This is the driven half of a pair of air scissors, turning 25° on an 8.97 mm journal and cutting past a fixed blade whose tip is 57.5 mm ahead of the pivot and whose edge rises rearward at 4° from 0.8 mm above the pivot at the tip. All positions are from the pivot: the fixed hub, which reaches 10 mm behind, runs against its inner face and a 12 x 17 mm thrust washer 3.5 mm away against its outer one; a fixed wall stops its back at 9 mm when open; and a fixed heel stops its tail, when shut, in a plane 2 mm above the pivot, rising rearward at 22°. With the scissors open a piston pushes 49 mm behind and 7 mm below the pivot with 420 N, 35° forward of vertical, against up to 260 N at the tip; a return spring 8.8 mm across, 10.6 mm long when shut, reaches down from a parallel seat 9 mm up, 20 mm along, where a 3 x 8 mm pin must hold it clear of an opposing pin standing out 5.3 mm. Yearly need: 4,000, for dusty, hand-oiled service.

Piston and work pull on opposite ends, so blade and lever are one rigid forging in O1 tool steel, hardened to 58 HRC. The hub and blade are 3.5 mm thick to fit between fixed hub and washer. Behind the hub the lever thickens to 7 mm through a round cove.

With 260 N at the tip the blade sees about 300 MPa some 22 mm ahead of the pivot. Both bevels therefore fade into the hub in arcs, without a step. The inner face is ground to stand 0.1 mm proud at the tip, which presses the edges together.

Under the nose a flat ramp, 38° to the lever, meets the piston's force squarely. A notch 10.4 mm wide takes the spring, its floor 10.6 mm from the opposite seat when shut. The pin hole is 3.6 mm deep, so 4.4 mm of pin stands out and the two pins stay 0.9 mm apart. Ground flats on the back and on the lever's top meet the stops.

The model, in build123d:

```python
"""Moving blade, drawn as it lies when the scissors are shut; opening turns it by -25 degrees about Z.
The pivot is the origin, X points to the rear, Y up, and the hub's inner face lies in the shear plane at Z = 0."""

from math import cos, radians, sin, tan
from build123d import *

HALF = 3.5  # thickness of a blade and its hub
DRAFT = 5  # forging draft, both ways from the shear plane
BACK = 9  # pivot to the back of either blade
EDGE_BREAK = 0.4
SKIM = 0.4  # ground off the parting ridge where the blades stop against each other
FAR = 70  # beyond either end of a blade
BEVEL_ANGLE = 20  # gives a bevel 8 wide
HONE_ANGLE = 60  # included angle of the edge itself
HONE_HEIGHT = 0.7
LAND = HONE_HEIGHT * (1 - tan(radians(BEVEL_ANGLE)) / tan(radians(HONE_ANGLE)))  # what the broad bevel leaves at the edge
PLUNGE_X = -9.4  # where the fixed blade's bevel ends at the hub
BOW_X, BOW, BOW_R = -13, 0.1, 12000  # where the arc begins, its height at the tip and its radius
HONE_FOOT = -BOW - 0.05  # the hone reaches through the bowed face, so the edge is sharp to the tip
SEAT_ANGLE = 22
LOWER_SEAT = -1.6
PIN_ARM = 20  # pivot to the pins, along the seats
LOWER_PIN_DEPTH = 3.6
DRILL_POINT = 118
HOLE_CHAMFER = 0.3
LEVER_TOP = 2  # from the pivot, square to the seats
LEVER_END = 52.9  # along the seats
NOTCH_FRONT, NOTCH_REAR = 14.9, 25.3  # along the seats
LEVER_EDGE_R = 1
BELLY_R = 3.6  # round underside of the lever
RAMP_AT, RAMP_ANGLE = (46.6, -6.5), 38  # ground flat that the piston runs on, along and to the seats
STEP_X = 12.7  # where the lever thickens
COVE_D = 6.35
COVE_RELIEF = 0.3  # under the ground face, so that it clears the forged rim of the fixed hub by 0.2
BORE_D = 9  # H6
PIN_D = 3  # ISO 8752


def turned(x, y, angle):
    """A point turned about the pivot."""
    a = radians(angle)
    return x * cos(a) - y * sin(a), x * sin(a) + y * cos(a)


def seat(along, up):
    """A point given along and square to the spring seats."""
    return turned(along, up, SEAT_ANGLE)


MOVING_TIP_X, MOVING_EDGE = -59, (-0.3, -2.9)  # the edge's Y at the tip and level with the fixed blade's plunge
CHOIL = 1.2  # the edge is ground so far back from the forged outline
BEVEL_RUN_OUT, HONE_RUN_OUT = (-22, 6), (-15, 8)  # X and radius of the arcs in which both bevels fade into the hub
MOVING_HUB = (-3.5, -9.4, 5)
MOVING_FRONT = [
    (-43.9, BACK + SKIM, 50),
    (MOVING_TIP_X, 1.9, 1.5),
    (MOVING_TIP_X, MOVING_EDGE[0] - CHOIL, 1.5),
    (-7.4, MOVING_EDGE[1] - CHOIL, 6),  # throat
    MOVING_HUB,
]
BELLY = [(*seat(10.2, -10.4), 20), (*seat(48.9, -6.2), 3)]
LEVER = [
    *BELLY,
    (*seat(LEVER_END, -3.1), 1.5),  # the ramp is cut from here back to the belly
    (*seat(LEVER_END, -0.3), 1.5),  # nose
    (*seat(46, LEVER_TOP + SKIM), 5),
    (*seat(NOTCH_REAR, LEVER_TOP + SKIM), 1.5),
    (*seat(NOTCH_REAR, LOWER_SEAT), 0.8),
    (*seat(NOTCH_FRONT, LOWER_SEAT), 0.8),
    (*seat(NOTCH_FRONT, LEVER_TOP), 1.5),
    (6.2, BACK + SKIM, 6),
]
LOWER_PIN = Location((*seat(PIN_ARM, LOWER_SEAT), 0), SEAT_ANGLE)
RAMP = Location((*seat(*RAMP_AT), 0), SEAT_ANGLE + RAMP_ANGLE)
SHUT_STOP = Location((*seat(PIN_ARM, LEVER_TOP), 0), SEAT_ANGLE)


def profile(corners):
    """A closed outline with rounded corners."""
    with BuildSketch() as sketch:
        Polygon(*[corner[:2] for corner in corners], align=None)
        for x, y, radius in corners:
            fillet(sketch.vertices().sort_by_distance((x, y, 0))[0], radius)
    return sketch.sketch


def forged(corners, height, edge_r):
    """What one die forms above the parting: drafted walls and a rounded rim."""
    with BuildPart() as half:
        extrude(profile(corners), amount=height)
        draft(half.faces().filter_by(Plane.XY, reverse=True), Plane.XY, DRAFT)
        fillet(half.edges().group_by(Axis.Z)[-1], edge_r)
    return half.part


def moving_edge(end_x, radius):
    """The wheel's path along the moving blade's edge, from beyond its tip; at end_x it swings out of the metal."""
    tip, root = Vector(MOVING_TIP_X, MOVING_EDGE[0]), Vector(PLUNGE_X, MOVING_EDGE[1])
    with BuildLine() as line:
        edge = Line(tip + (tip - root).normalized() * 2, tip + (root - tip) * (end_x - tip.X) / (root.X - tip.X))
        JernArc(edge @ 1, edge % 1, radius, -90)
    return line.wire()


def bow(side, tip_x):
    """The arc of a blade's inner face as (x, z), from its hub to just beyond its tip; side is 1 for a blade above the shear plane."""
    with BuildLine() as line:
        RadiusArc((BOW_X, 0), (tip_x - 0.5, -side * BOW), -side * BOW_R)
    return line.edge()


def lap(side, tip_x, rear_x):
    """The room in front of a blade's inner face, which is flat at the hub and bowed toward the tip."""
    arc, floor = bow(side, tip_x), -side * 3 * HALF
    with BuildPart() as room:
        with BuildSketch(Plane.XZ):
            with BuildLine():
                add(arc)
                Polyline(arc @ 1, ((arc @ 1).X, floor), (rear_x, floor), (rear_x, 0), arc @ 0)
            make_face()
        extrude(amount=FAR, both=True)
    return room.part


def bevel(edge, side, angle, land):
    """What a wheel takes off a blade above the shear plane; side is 1 if the blade lies toward +Y of its edge."""
    slope, top, way = tan(radians(angle)), HALF + 0.5, edge % 0
    with BuildPart() as wheel:
        with BuildSketch(Plane(edge @ 0, x_dir=(-way.Y, way.X, 0), z_dir=way)):
            Polygon((-2 * side, land - 2 * slope), (side * (top - land) / slope, top), (-2 * side, top), align=None)
        sweep(path=edge)
    return wheel.part


def pin_hole(depth):
    """A drilled hole for a spring pin, from its seat down Y."""
    r = PIN_D / 2
    with BuildPart() as hole:
        with BuildSketch():
            Polygon((0, 1), (0, -depth - r / tan(radians(DRILL_POINT / 2))), (r, -depth), (r, -HOLE_CHAMFER), (r + HOLE_CHAMFER + 1, 1), align=None)
        revolve(axis=Axis.Y)
    return hole.part


def belly():
    """What the round underside takes off the lever."""
    start, end = (Vector(corner[:2]) for corner in BELLY)
    way = (end - start).normalized()
    with BuildPart() as corners:
        with BuildSketch(Plane(start, x_dir=(-way.Y, way.X, 0), z_dir=way)):
            r = BELLY_R
            Polygon((-r, -2 * r), (3 * r, -2 * r), (r, -r), (r, r), (3 * r, 2 * r), (-r, 2 * r), align=None)
            with Locations((BELLY_R, 0)):
                Circle(BELLY_R, mode=Mode.SUBTRACT)
        extrude(amount=FAR, both=True)
    return corners.part


with BuildPart() as blade:
    add(forged([*MOVING_FRONT, *LEVER], HALF, EDGE_BREAK).mirror(Plane.XY))
    add(forged([*MOVING_FRONT, *LEVER], HALF, LEVER_EDGE_R))
    add(belly(), mode=Mode.SUBTRACT)

    # Lap for the fixed hub, which ends in a cove
    cove_x, cove_z = STEP_X - COVE_D / 2, COVE_D / 2 - COVE_RELIEF
    add(lap(-1, MOVING_TIP_X, cove_x), mode=Mode.SUBTRACT)
    with BuildSketch(Plane.XZ):
        with Locations((cove_x, cove_z)):
            Circle(COVE_D / 2)
            Rectangle(COVE_D, HALF, align=(Align.CENTER, Align.MIN))
    extrude(amount=FAR, both=True, mode=Mode.SUBTRACT)

    # Bevels on the far face, which run out without a step
    for run_out, angle, land in ((BEVEL_RUN_OUT, BEVEL_ANGLE, LAND), (HONE_RUN_OUT, HONE_ANGLE, HONE_FOOT)):
        add(bevel(moving_edge(*run_out), 1, angle, land).mirror(Plane.XY), mode=Mode.SUBTRACT)

    # Flats on the back and on top of the lever, which are the open and the shut stop
    with BuildSketch():
        with Locations((STEP_X, BACK)):
            Rectangle(FAR, 2 * SKIM, align=(Align.MAX, Align.MIN))
        with Locations(SHUT_STOP):
            Rectangle(FAR, 2 * SKIM, align=Align.MIN)
    extrude(amount=2 * HALF, both=True, mode=Mode.SUBTRACT)

    # Ramp under the nose
    split(bisect_by=Plane(RAMP * Plane.ZX.location), keep=Keep.TOP)

    for face in (Plane.XY, -Plane.XY.offset(-HALF)):
        with Locations(face):
            CounterSinkHole(BORE_D / 2, BORE_D / 2 + HOLE_CHAMFER, counter_sink_angle=90)
    with Locations(LOWER_PIN):
        add(pin_hole(LOWER_PIN_DEPTH), mode=Mode.SUBTRACT)

result = blade.part
```
